Two identical end walls, 40 a year, hold up the bridge over a serving robot's open bay. From the robot's middle and the floor, each stands on a deck at 305 mm with M5 threads at (247, ±24), (247, ±97), (280, ±88) and (268, 0), and carries the bridge at 845 on three M4 screws 85 mm apart at x 265.5. A liner's back lies at x 254 and an outer cover's inside at x 291; liner tabs end at x 270, y ±121, with 4 mm pins at heights 496 and 714 and 2.9 mm screws at 510 and 700, the cover takes M4 at 526 and 730, and two welded lugs bring 20 × 2 mm tenons at 335 to 355. Shelves need M5 at y ±92, heights 489, 532, 597, 640, 683 and 726, a later cover rests at 574, and the pair must bear a 100 N push at height 990, as when the dead robot is pushed against its brakes.

The wall has 37 mm of depth and must be stiff both ways. I fold it from one laser-cut sheet of 2 mm S355 into a channel 224 mm wide and 16 mm deep, flaring to 32 mm at the foot where bending is greatest. It is powder-coated after the lugs are welded on.

Feet, heels and a tongue are folded from the same sheet and reach all seven deck threads. A flange at the top carries the bridge. Ears folded outward from the sides meet the liner's tabs at x 270. The pin holes are 4.8 mm and the screw holes 3.8 mm, to take up the scatter of the folds.

Press nuts give the shelves full M5 threads in thin sheet. The rest is folded out of a window.

The weakest section is at height 475, where an ear's relief meets a window. Each wall takes 50 N × 515 mm = 25.8 N m there. With a section modulus of about 125 mm³ that is roughly 206 MPa, under the sheet's yield strength of 355 MPa.

The part in CadQuery (millimetres):

```python
"""Wall."""

import math

import cadquery as cq

SIDES = (1, -1)  # left and right, or front and rear
CLEAR = {3: 3.4, 4: 4.5, 5: 5.5, 6: 6.6, 8: 8.5, 10: 10.5}  # clearance holes by thread
CLINCH = {3: (4.2, 6.3, 1.5), 4: (5.4, 7.9, 2), 5: (6.4, 8.7, 2), 6: (8.7, 11, 4)}  # press nuts: shank, body, height
TAB_CLEAR = 3.8
SHEET, BEND_R = 2, 2  # all folded steel, S355
FOLD = SHEET + BEND_R
RELIEF = 2.5
DECK_Z = 305
WEB_X, FLANGE_X, FLARE_X, FRAME_Y = 256, 272, 288, 112
FLARE_Z = (335, 416)
JOINT_Z, JOINT_X, JOINT_PITCH = 845, 265.5, 85
WINDOW_Y = (25, 77)
WALL_WINDOWS = [(346, 398), (444, 512), (574, 640), (785, 809)]
FOOT_X, FOOT_Y, FOOT_R, HEEL_Y, TONGUE = 224, (13, 105), 12, 78, (277, 10)
FOOT_SCREWS = [(247, 24), (247, -24), (247, 97), (247, -97), (280, 88), (280, -88), (268, 0)]
EAR_Y, EAR_HOLE_Y, EAR_R = 132, 121, 8
WALL_EARS = [(478, 548), (666, 740)]
TABS = [(338, 1), (503, -1), (707, 1), (888, -1)]  # height of each liner tab, and the side of its pin
TAB_PITCH = 7
TAB_PIN = 4
COVER_RISE = 23  # from a tab to the front cover's screw above it
REST = (28, 287)
TENON, TENON_PLAY = (-3, 17), 0.1  # places each lug for welding
SHELF_Y, SHELF_Z = 92, (489, 532, 597, 640, 683, 726)


def block(x0, x1, y0, y1, z0, z1):
    """A box by its limits."""
    box = cq.Workplane().box(abs(x1 - x0), abs(y1 - y0), abs(z1 - z0), centered=False)
    return box.translate((min(x0, x1), min(y0, y1), min(z0, z1)))


def bend(start, end, first, second, r=BEND_R, t=SHEET):
    """Sheet bent square about the axis from start to end; first and second point from the axis to the two flats."""
    a, b, u, v = cq.Vector(*start), cq.Vector(*end), cq.Vector(*first), cq.Vector(*second)
    axis = u.cross(v)
    k = math.sqrt(0.5)
    return (
        cq.Workplane(cq.Plane(origin=a, xDir=u, normal=axis))
        .moveTo(r, 0)
        .lineTo(r + t, 0)
        .threePointArc((k * (r + t), k * (r + t)), (0, r + t))
        .lineTo(0, r)
        .threePointArc((k * r, k * r), (r, 0))
        .close()
        .extrude((b - a).dot(axis))
    )


def ear(z0, z1):
    """A tab folded outward from a side flange."""
    y, x = FRAME_Y + BEND_R, FLANGE_X - FOLD
    plate = block(FLANGE_X - SHEET, FLANGE_X, y, EAR_Y, z0, z1).edges("|X and >Y").fillet(EAR_R)
    return plate.union(bend((x, y, z0), (x, y, z1), (0, -1, 0), (1, 0, 0)))


def ear_notch(z0, z1):
    """What an ear and its reliefs take from the flange."""
    x, out = FLANGE_X - FOLD, FLARE_X + 1
    return (
        cq.Workplane("XZ", origin=(0, FRAME_Y - SHEET / 2, 0))
        .polyline([
            (out, z0 - RELIEF), (x - 1.5, z0 - RELIEF), (x - 1.5, z0), (x, z0),
            (x, z1), (x - 1.5, z1), (x - 1.5, z1 + RELIEF), (out, z1 + RELIEF),
        ])
        .close()
        .extrude(SHEET, both=True)
    )


def tab_holes(z, pin):
    """Heights and sizes of the holes for one liner tab."""
    return [(z + pin * TAB_PITCH, TAB_PIN + 0.8), (z - pin * TAB_PITCH, TAB_CLEAR)]


root, y_in, z0, z1 = WEB_X + FOLD, FRAME_Y - FOLD, DECK_Z + FOLD, JOINT_Z - FOLD
sill, (a, b) = WALL_WINDOWS[2][0], (RELIEF - WINDOW_Y[1], RELIEF - WINDOW_Y[1] + REST[0])
web = (WEB_X, WEB_X + SHEET)

wall = block(*web, -y_in, y_in, z0, z1)
for s in SIDES:
    for span in WALL_WINDOWS:
        wall = wall.cut(block(*web, s * WINDOW_Y[0], s * WINDOW_Y[1], *span).edges("|X").fillet(2))
wall = wall.cut(
    cq.Workplane("YZ", origin=(WEB_X, 0, 0))
    .pushPoints([(s * SHELF_Y, z) for s in SIDES for z in SHELF_Z])
    .circle(CLINCH[5][0] / 2)
    .extrude(SHEET)
)
wall = wall.cut(block(*web, a - RELIEF, b + RELIEF, sill - FOLD, sill + FOLD))
for y in (a - RELIEF, b):
    wall = wall.cut(block(*web, y, y + RELIEF, sill - FOLD - 1.5, sill))

# a rest for the rear cover, which is not fitted, folded out of one window
wall = wall.union(bend((root, a, sill - FOLD), (root, b, sill - FOLD), (-1, 0, 0), (0, 0, 1)))
wall = wall.union(block(root, REST[1], a, b, sill - SHEET, sill).edges("|Z and >X").fillet(EAR_R))

# side flange, flared at the foot, with its heel and ears
y = FRAME_Y - SHEET / 2
side = (
    cq.Workplane("XZ", origin=(0, y, 0))
    .polyline([
        (root, z0), (FLARE_X, z0), (FLARE_X, FLARE_Z[0]),
        (FLANGE_X, FLARE_Z[1]), (FLANGE_X, JOINT_Z), (root, JOINT_Z),
    ])
    .close()
    .extrude(SHEET / 2, both=True)
    .edges(cq.selectors.NearestToPointSelector((FLARE_X, y, FLARE_Z[0])))
    .fillet(60)
    .edges(cq.selectors.NearestToPointSelector((FLANGE_X, y, FLARE_Z[1])))
    .fillet(120)
)
for span in WALL_EARS:
    side = side.cut(ear_notch(*span))
side = side.cut(
    block(
        FLANGE_X - SHEET - TENON_PLAY, FLANGE_X + TENON_PLAY,
        FRAME_Y - SHEET - 1, FRAME_Y + 1,
        TABS[0][0] + TENON[0] - TENON_PLAY, TABS[0][0] + TENON[1] + TENON_PLAY,
    )
)
side = side.union(bend((root, y_in, z0), (root, y_in, z1), (-1, 0, 0), (0, 1, 0)))
for span in WALL_EARS:
    side = side.union(ear(*span))
side = side.union(bend((root + RELIEF, y_in, z0), (FLARE_X, y_in, z0), (0, 1, 0), (0, 0, -1)))
side = side.union(
    block(root + RELIEF, FLARE_X, HEEL_Y, y_in, DECK_Z, DECK_Z + SHEET).edges("|Z and <Y").fillet(4)
)

# foot, under the liner
x, (a, b) = WEB_X - BEND_R, FOOT_Y
foot = block(FOOT_X, x, a, b, DECK_Z, DECK_Z + SHEET).edges("|Z and <X").fillet(FOOT_R)
foot = foot.union(bend((x, a, z0), (x, b, z0), (1, 0, 0), (0, 0, -1)))

for part in (side, foot):
    wall = wall.union(part).union(part.mirror("XZ"))

wall = wall.union(bend((root, -TONGUE[1], z0), (root, TONGUE[1], z0), (-1, 0, 0), (0, 0, -1)))
wall = wall.union(
    block(root, TONGUE[0], -TONGUE[1], TONGUE[1], DECK_Z, DECK_Z + SHEET).edges("|Z and >X").fillet(3)
)

# the flange that the bridge stands on
y = y_in - RELIEF
wall = wall.union(bend((root, -y, z1), (root, y, z1), (-1, 0, 0), (0, 0, 1)))
wall = wall.union(block(root, FLANGE_X, -y, y, JOINT_Z - SHEET, JOINT_Z))

wall = wall.cut(
    cq.Workplane(origin=(0, 0, DECK_Z)).pushPoints(FOOT_SCREWS).circle(CLEAR[5] / 2).extrude(SHEET)
)
wall = wall.cut(
    cq.Workplane(origin=(JOINT_X, 0, JOINT_Z))
    .pushPoints([(0, -JOINT_PITCH), (0, 0), (0, JOINT_PITCH)])
    .circle(CLINCH[4][0] / 2)
    .extrude(-SHEET)
)
for tab in TABS[1:3]:
    for z, d in (*tab_holes(*tab), (tab[0] + COVER_RISE, CLINCH[4][0])):
        wall = wall.cut(
            cq.Workplane("YZ", origin=(FLANGE_X, 0, 0))
            .pushPoints([(s * EAR_HOLE_Y, z) for s in SIDES])
            .circle(d / 2)
            .extrude(-SHEET)
        )

result = wall
```
